- Guides and stops a robot's battery pack on the chassis floor. 20 a year, indoors.
- Datum: x = 0 at the plugged-in pack's front face, rearward positive; y = 0 on the centreline; z = 0 on the floor, which ends at x 186.
- Pack: 220 wide, 170 long, 7 kg. It slides in from the rear on two runners, 20 wide and 6 high, that lie on the tray at y ±32.
- M4 screws pass through runners and tray at x 48 and 128, y ±32.
- A floating plug faces the pack: body 34 × 16, centred at z 46, with M3 screws at y ±24.
- Nuts stand up from the floor: 8 across and 2 high at x 16, y ±56 and ±98; 11 across and 4 high at x 148, y ±106, and at x 173.5, y ±62.5 and ±107.5.
- Foam presses the pack forward with 40 N.

The pack must find its plug blind, so the tray has to steer it. I fold the tray from 1.52 mm DC01 sheet and zinc plate it. Two walls, 36 high and 222 apart, leave the pack 1 mm on each side. Their rear ends flare outward by 7 mm to catch a pack that comes in crooked. The flares start 10 mm above the floor, clear of the walls' own bends.

The full-width floor ends at x 108, ahead of the rear nuts. Only a tongue 104 wide runs on to the floor's end, 5 mm clear of the nuts beside it. Holes of 10 mm clear the small front nuts.

The front stop is 62 high and has a 36 × 18 window, which leaves the plug 1 mm all round. If the foam's 40 N bears on its top edge, the bend sees 40 × 62/40 mm³ = 62 MPa, well within this steel. The stop stands ahead of the side walls, so the folds never meet in a corner.

CAD program (build123d, mm):

```python
"""Battery tray. Two guides with flared mouths, a front stop that carries the plug, and a tongue between the castors' nuts.

Here x = 0 lies 22 ahead of the pack's front face, so each x is 22 more than in the brief.
"""

import math
from build123d import *

UP = (0, 0, 1)
REAR = (1, 0, 0)
SIDES = (1, -1)  # shelf side (the robot's right), aisle side
CUT = Mode.SUBTRACT
CLEAR = {3: 3.4, 4: 4.5, 5: 5.5, 6: 6.6, 8: 8.4}
CLINCH = {4: (5.4, 7.9, 2), 5: (6.4, 8.7, 2), 6: (8.7, 11, 4)}  # hole, body, height
CHASSIS_X = (-150, 208)
BATTERY_X = 22
BATTERY = (170, 220, 115)
TRAY_T, TRAY_X, TRAY_WALL, TRAY_FLARE, TRAY_STOP = 1.52, (28, 130, CHASSIS_X[1]), 36, (24, 7), 62
PLUG_H = 46
PLUG_BODY = (34, 16)
PLUG_SCREWS = [(-24, 0), (24, 0)]
RUNNER_Y = 32
RUNNER_SCREWS = (70, 150)
TRAY_SCREWS = [(x, s * RUNNER_Y) for x in RUNNER_SCREWS for s in SIDES]
TYRE_GUARD_SCREWS = [(38, s * y) for y in (56, 98) for s in SIDES]


def at(point, way=UP, x=None):
    """A place whose z points along way."""
    return Plane(point, x_dir=x, z_dir=way).location


def outline(points, plane=Plane.XY):
    """A sketch through corners (u, v) or (u, v, radius)."""
    if sum(a[0] * b[1] - b[0] * a[1] for a, b in zip(points, [*points[1:], points[0]])) < 0:
        points = points[::-1]
    face = Face(Wire.make_polygon([p[:2] for p in points]))
    for u, v, radius in (p for p in points if len(p) > 2 and p[2]):
        face = face.fillet_2d(radius, [min(face.vertices(), key=lambda c: math.hypot(c.X - u, c.Y - v))])
    return plane * face


def oblong(u, v, radius=0, plane=Plane.XY):
    return outline([(u[0], v[0], radius), (u[1], v[0], radius), (u[1], v[1], radius), (u[0], v[1], radius)], plane)


def centred(size):
    return -size / 2, size / 2


def folded(line, t, radius, plane=Plane.XY):
    """The section of a sheet of thickness t bent along this middle line, with that inside radius."""
    points = [Vector(p) for p in line]
    ways = [(b - a).normalized() for a, b in zip(points, points[1:])]
    left, right = [], []
    for p, a, b in zip(points, [ways[0], *ways], [*ways, ways[-1]]):
        mitre = Vector(-a.Y - b.Y, a.X + b.X) * (t / 2 / (1 + a.dot(b)))
        turn = round(a.cross(b).Z, 6)
        left.append((p.X + mitre.X, p.Y + mitre.Y, turn and radius + t * (turn < 0)))
        right.append((p.X - mitre.X, p.Y - mitre.Y, turn and radius + t * (turn > 0)))
    return outline(left + right[::-1], plane)


def rounds(points, d, length, way=UP, mode=Mode.ADD):
    with Locations(*(at(p, way) for p in points)):
        Cylinder(d / 2, length, align=(Align.CENTER, Align.CENTER, Align.MIN), mode=mode)


def drill(points, d, depth, way=UP):
    rounds(points, d, depth, way, CUT)


def across_y(y):
    """The (x, z) plane at that y; it extrudes toward -y."""
    return Plane.XZ.offset(-y)


t, (x0, x1, x2), wall, stop, half = TRAY_T, TRAY_X, BATTERY[1] / 2 + 1 + TRAY_T / 2, BATTERY_X - TRAY_T / 2, 52
with BuildPart() as tray:
    extrude(folded([(-wall, TRAY_WALL), (-wall, t / 2), (wall, t / 2), (wall, TRAY_WALL)], t, 2, Plane.YZ.offset(x0)), x1 - x0)
    extrude(folded([(stop, TRAY_STOP), (stop, t / 2), (x2, t / 2)], t, 2, across_y(half)), 2 * half)
    for s in SIDES:
        flare = [(x1 - 1, s * wall), (x1 + 8, s * wall), (x1 + 8 + TRAY_FLARE[0], s * (wall + TRAY_FLARE[1]))]
        extrude(folded(flare, t, 2, Plane.XY.offset(10)), TRAY_WALL - 10)
    drill(TRAY_SCREWS, CLEAR[4], t)
    drill(TYRE_GUARD_SCREWS, CLINCH[4][1] + 2.1, t)  # clear of the tyre guard's nuts
    face = Plane.YZ.offset(BATTERY_X - t).shift_origin((BATTERY_X - t, 0, PLUG_H))
    extrude(oblong(*(centred(size + 2) for size in PLUG_BODY), 1, face), t, mode=CUT)
    drill([face.from_local_coords(p) for p in PLUG_SCREWS], CLEAR[3], t, REAR)

result = tray.part
```
